We need the cross beam that joins two legs of a field robot and carries the chassis. Take the middle of its underside as datum.

- The legs' axes are at 1,000 mm to each side. A 220 mm square pad is welded below at each, with eight M16 threads on a 196 mm circle, the first 22.5° off the beam's axis. The taps run out upward.
- A steering shaft and its hub, 76 mm across, turn on each leg axis and pass right through.
- A 200 mm ring is welded on top at each leg. Its finished face lies 165 mm above datum, and it needs at least 40 mm of height.
- Closed ends included, the beam is 2,220 mm long; the end caps are 3 mm thick.
- Room fore and aft: 180 mm.

A wheel catching a ridge bends the beam with 9.3 kN m at the leg. It lives outdoors in mud. Forty a year.

Bending at the leg governs, and that is also where the steering has to pass through. I use S355 rectangular tube, 160 wide, 120 high and 6 mm thick, sawn to 2,214 mm so that the two caps bring it to 2,220. The height leaves 45 mm for the ring.

A 90 mm hole through top and bottom gives the 76 mm hub 7 mm all round. It also removes the best material: the section modulus, rounded corners included, drops from 120 to 61 cm³. At 9.3 kN m that means 152 MPa, without counting the pad and ring that are welded round the hole, so 6 mm is enough.

Four of each pad's eight threads lie under the tube. There the lower wall gets 17.5 mm holes, so that the M16 taps can run out. The other four miss the beam. All holes are drilled in a jig, which keeps the two leg axes at their distance before the pads are welded on.

The model, in CadQuery:

```python
"""Axle beam. The origin is the middle of the tube, 60 mm above the datum on its underside."""

import math
import cadquery as cq

CLEAR = {3: 3.4, 4: 4.5, 5: 5.5, 6: 6.6, 8: 9, 10: 11, 12: 13.5, 16: 17.5, 4.8: 5.5}
TRACK = 2000
PAD_PCD = 196
KINGPIN_WAY = 90
HALF_WIDTH = 1110
BEAM = (160, 120, 6)
BEAM_CAP_T = 3


def sin(angle):
    return math.sin(math.radians(angle))


def cos(angle):
    return math.cos(math.radians(angle))


def both(half, about=0):
    return about - half, about + half


def ring(pcd, count, start=0):
    """Points on a bolt circle."""
    return [(pcd / 2 * cos(start + 360 * k / count), pcd / 2 * sin(start + 360 * k / count)) for k in range(count)]


def tube(section, length):
    """Rectangular tube along x."""
    width, height, wall = section
    outside = cq.Workplane("XY").box(length, width, height).edges("|X").fillet(2 * wall)
    inside = cq.Workplane("XY").box(length, width - 2 * wall, height - 2 * wall).edges("|X").fillet(wall)
    return outside.cut(inside)


LEG_BOLTS = ring(PAD_PCD, 8, start=22.5)

run_outs = [(leg + x, y) for leg in both(TRACK / 2) for x, y in LEG_BOLTS if abs(y) < BEAM[0] / 2]

underside = cq.Workplane("XY", origin=(0, 0, -BEAM[1] / 2))

beam = (
    tube(BEAM, 2 * (HALF_WIDTH - BEAM_CAP_T))
    .copyWorkplane(underside)
    .pushPoints([(x, 0) for x in both(TRACK / 2)])
    .circle(KINGPIN_WAY / 2)
    .cutBlind(BEAM[1])
    .copyWorkplane(underside)
    .pushPoints(run_outs)
    .circle(CLEAR[16] / 2)
    .cutBlind(BEAM[2])  # for the taps of the pads
)

result = beam
```
